- Two strips like this lie between a 5.6 kg battery and its metal tray, on an aircraft that lands hard.
- Datum: the tray's centre. The tray is flat over 170 (x) by 205 mm (y), and the pack covers it, with its edges rounded to a 5 mm radius.
- Each strip runs along y, centred on x = +74 or -74 mm.
- Two screws stand up in its path at y = -83 and +47 mm. With their 9 mm washers they are 3 mm high, and may sit up to 1 mm off their places.
- Two straps over the pack, pulled tight by hand, hold it down on the strips.
- The pack must never touch a screw head, at up to 3 g.
- Damp, with some spray chemicals.
- 300 strips a year.

Closed-cell foam doesn't soak up spray. A firm, self-adhesive grade is die cut from 5 mm sheet, so the strip sticks to the tray and stays there when the pack is drawn out.

The thickness leaves 2 mm between pack and screw heads. The strip is 22 mm wide and 195 mm long, with 5 mm free at each end. The pack's rounded edge leaves 17 mm of that width in contact. Together the two bear on about 6,200 mm², so the pack presses with 9 kPa at rest and 27 kPa at 3 g. The straps add to this: at an assumed 25 N in each of their four ends they press with 100 N, or 16 kPa. The grade must not lose 2 mm at the sum, 43 kPa.

Each screw lies in a 12 mm hole. A 9 mm washer that is 1 mm off its place still clears the foam by 0.5 mm, so the strip lies flat.

CAD program (CadQuery, mm):

```python
"""Battery pad."""

import cadquery as cq

TRAY_SCREWS = [(x, y) for x in (-74, 74) for y in (35, 165)]
BATTERY = (170, 205, 90)
BATTERY_Y = 118
TRAY_BEND = 2
STOP_GAP = 2
PAD_T = 5
PAD_W = 22
PAD_HOLE = 12
TRAY_L = BATTERY[1] + 2 * (STOP_GAP - TRAY_BEND)
TRAY_HOLES = [(x, y - BATTERY_Y) for x, y in TRAY_SCREWS]


def make_battery_pad():
    """One of two strips under the battery; the tray's screw heads lie in its holes.

    x = 0 is the strip's own centreline, at x = +74 or -74 on the tray; y counts from the tray's centre, and z from its upper face.
    """
    return (
        cq.Workplane("XY")
        .rect(PAD_W, TRAY_L - 10)
        .extrude(PAD_T)
        .edges("|Z")
        .fillet(4)
        .cut(
            cq.Workplane("XY")
            .pushPoints([(0, y) for x, y in TRAY_HOLES if x > 0])
            .circle(PAD_HOLE / 2)
            .extrude(PAD_T)
        )
    )


result = make_battery_pad()
```
